Near the left end of its travel, an autosampler's arm could pinch a finger. A slotted optical sensor on the carriage must stay dark there, which cuts the motor's force. This part does the darkening.

Datum: the end plate's face, y = 0, in the middle plane of the sensor's gap, z = 0; x forward.

- The beam travels between y = 30 and y = 439. It must be dark from 30 to 54 without a break, and clear beyond.
- Sensor gap: 5 high, centred on z = 0. The fork is open towards +x, with its bottom at x = -6.5 and its tips at x = 1.5.
- End plate: two M3 threads at x = 0, z = -9 and -17.
- No load but vibration. Acid fumes.
- Yearly need: 500.

The dark stretch fixes the reach: the blade ends 54 mm from the plate. It is a plain strip of 1 mm 5052 sheet, laser-cut, folded once, tumbled and anodised.

At 1 mm thick it leaves 2 mm above and below in the 5 mm gap, which takes up errors of the fold. A touch of about 2 N at the free end would use that up, but only while it lasts: the strip springs back. From about 6 N it stays bent, so the strip has to be protected in handling. The 10 mm width reaches to 1.5 mm from the fork's bottom and fills the gap out past its tips.

The foot turns down 22 mm with two 3.4 mm holes. Two screws keep the blade from swinging out of line, which one would allow.

CAD program (build123d, mm):

```python
"""X flag. Origin: on the end plate, in the blade's middle plane"""

from build123d import *

Y = Vector(0, 1, 0)
Z = Vector(0, 0, 1)
BELOW = (Align.CENTER, Align.CENTER, Align.MAX)
CLEAR = {2.5: 2.9, 3: 3.4, 4: 4.5, 5: 5.5}
X_FLAG_T = 1
X_FLAG_W = 10
X_FLAG_REACH = 54
X_FLAG_FOOT = 22
X_FLAG_SCREWS = (-9, -17)


def at(point, z=Z, x=None):
    """The place at point whose z axis, and x axis if given, point these ways."""
    return Location(Plane(Vector(point), x_dir=x, z_dir=z))


def drill(places, d, depth, lead_in=0):
    """Holes in the open part, from each place down its -z."""
    with Locations(*places):
        Cylinder(d / 2, depth, align=BELOW, mode=Mode.SUBTRACT)
        if lead_in:
            Cone(d / 2, d / 2 + lead_in, lead_in, align=BELOW, mode=Mode.SUBTRACT)


def folded(points, t, radius=None):
    """Section of a sheet of thickness t, folded square along these points of its middle line."""
    radius = radius or t
    points = [Vector(*p) for p in points]
    ways = [(b - a).normalized() for a, b in zip(points, points[1:])]
    lefts = [Z.cross(w) * (t / 2) for w in ways]
    shifts = [lefts[0], *(a + b for a, b in zip(lefts, lefts[1:])), lefts[-1]]
    with BuildSketch() as section:
        Polygon(*[p - s for p, s in zip(points, shifts)], *[p + s for p, s in zip(points, shifts)][::-1], align=None)
        for p, s, a, b in zip(points[1:], shifts[1:], ways, ways[1:]):
            inward = s * a.cross(b).Z
            fillet(section.vertices().sort_by_distance(p + inward)[0], radius)
            fillet(section.vertices().sort_by_distance(p - inward)[0], radius + t)
    return section.sketch


t = X_FLAG_T
with BuildPart() as flag:
    with BuildSketch(Plane.YZ):
        add(folded([(X_FLAG_REACH, 0), (t / 2, 0), (t / 2, -X_FLAG_FOOT)], t))
    extrude(amount=X_FLAG_W / 2, both=True)
    drill([at((0, t, z), Y) for z in X_FLAG_SCREWS], CLEAR[3], t)

result = flag.part
```
